Each end of a magnet rotor needs a ring that closes the row of magnets and gives us somewhere to add correcting weight when we balance it. Two go on every motor, so 40,000 a year.

The ring turns with a ground shaft seat of 22.04 mm. It lies flat against the steel core, which reaches to radius 16.6, and the magnets, which fill radius 16.6 to 20.4. It must not lead flux from one magnet to the next. The stator's bore is 42 mm. Along the shaft there is up to 4 mm for it, and the coil ends lie close outside. Correction is by putty, pressed in from the free end. Speed goes up to 4500 rpm, and the rotor runs hot.

A steel ring would short the magnets at their ends, so this one is brass. C360 cuts freely, and the ring is bored from tube, parted off and drilled; its plain shape doesn't call for a mould or die.

Its bore is 21.98 mm, 0.06 mm under the seat. Brass grows more than steel, and over 80 °C this takes back about 22 × 9 × 10⁻⁶ × 80 = 0.016 mm, so the press fit stays tight when hot.

The outside is 39 mm. That covers most of the magnets' ends and leaves 1.5 mm to the stator's bore. One face has 0.3 mm chamfers.

Sixteen 4 mm holes on a 31 mm circle hold the putty, closed at the back by the core and magnets. A full hole of 38 mm³ at 2 g/cm³ corrects 1.17 g mm, and the seven on one side together correct 1.17 × 5.03 = 5.9 g mm. The holes leave 2 mm of brass between them and to the outside, and 2.5 mm to the bore.

The rotor weighs about 0.7 kg, half of it for each ring, and grade G2.5 at 4500 rpm lets 350 g × 0.0053 mm = 1.9 g mm remain at each end. Eight 3 mm holes would correct less than that: a full one gives 0.65 g mm, and with its two neighbours only 0.65 × (1 + 2 × 0.71) = 1.6 g mm. Even 5.9 g mm makes up for no more than 5.9 / 350 = 0.017 mm of offset in each half, so this is a fine trim and the rotor's other parts must run true.

The part in CadQuery (millimetres):

```python
"""Balance ring."""

import cadquery as cq

CORE_BORE = 22
POLES = 8
BALANCE_D = 39
BALANCE_BORE = CORE_BORE - 0.02  # brass grows more than the shaft
BALANCE_T = 3
BALANCE_PCD = 31
BALANCE_HOLE_D = 4

ring = (
    cq.Workplane("XY")
    .circle(BALANCE_D / 2)
    .circle(BALANCE_BORE / 2)
    .extrude(BALANCE_T)
    .faces("<Z")
    .edges()
    .chamfer(0.3)
)

# full of putty, the seven on one side correct 5.9 g mm
result = (
    ring.faces(">Z")
    .workplane(origin=(0, 0, 0))
    .polarArray(BALANCE_PCD / 2, 0, 360, 2 * POLES)
    .hole(BALANCE_HOLE_D)
)
```
